In a telescope mount's slipping clutch, a nut squeezes a stack on a 20 mm shaft. One plate is needed between the spring and the last friction washer.

- The friction washer is plastic, 48 mm outside and 20.4 mm inside. Press it evenly over its whole face.
- The disc spring bears on the other side with 300 N, on a circle 40 mm across.
- When the clutch slips, the friction washer drags the plate with 1.1 Nm. None of this may reach the nut, or it would unscrew.
- The shaft has one flat, 8.5 mm from its axis, along the plate's whole seat. The plate must slide on as the nut is tightened.
- Room: a 63 mm bore, and 3 mm along the shaft.
- Near greased gears, inside a housing that isn't sealed against damp.
- 6,000 a year.

The plate has to turn with the shaft yet slide along it, so its hole copies the shaft's section: 20.3 mm round, with a flat 8.6 mm from the centre. That leaves 0.1 to 0.15 mm to slide.

The drag of 1.1 Nm is taken where the shaft's flat ends, 5.3 mm from its middle: 1.1/0.0053 = about 210 N on the edge of the hole. Mild steel carries this; no separate key or pin is needed.

The outside is 48 mm, the same as the friction washer, so the plastic is backed right to its rim. The spring touches only a 40 mm circle, and the 2 mm thickness spreads that load while leaving 1 mm of the room free.

Being flat and of one thickness, it is stamped in a single stroke of a compound die, which keeps hole and rim concentric. The die leaves the burrs of both on one face; they are tumbled off before plating, or they would dig into the plastic. Zinc plating deals with the damp.

CAD program (CadQuery, mm):

```python
"""Keyed washer."""

import math

import cadquery as cq

SHAFT_D = 20
SHAFT_FLAT = 8.5
CLUTCH_D = 48
KEYED_T = 2

bore_r = SHAFT_D / 2 + 0.15
flat_x = SHAFT_FLAT + 0.1
flat_y = math.sqrt(bore_r**2 - flat_x**2)

washer = (
    cq.Workplane("XY")
    .circle(CLUTCH_D / 2)
    .moveTo(flat_x, -flat_y)
    .lineTo(flat_x, flat_y)
    .threePointArc((-bore_r, 0), (flat_x, -flat_y))
    .close()
    .extrude(KEYED_T)
)

result = washer
```
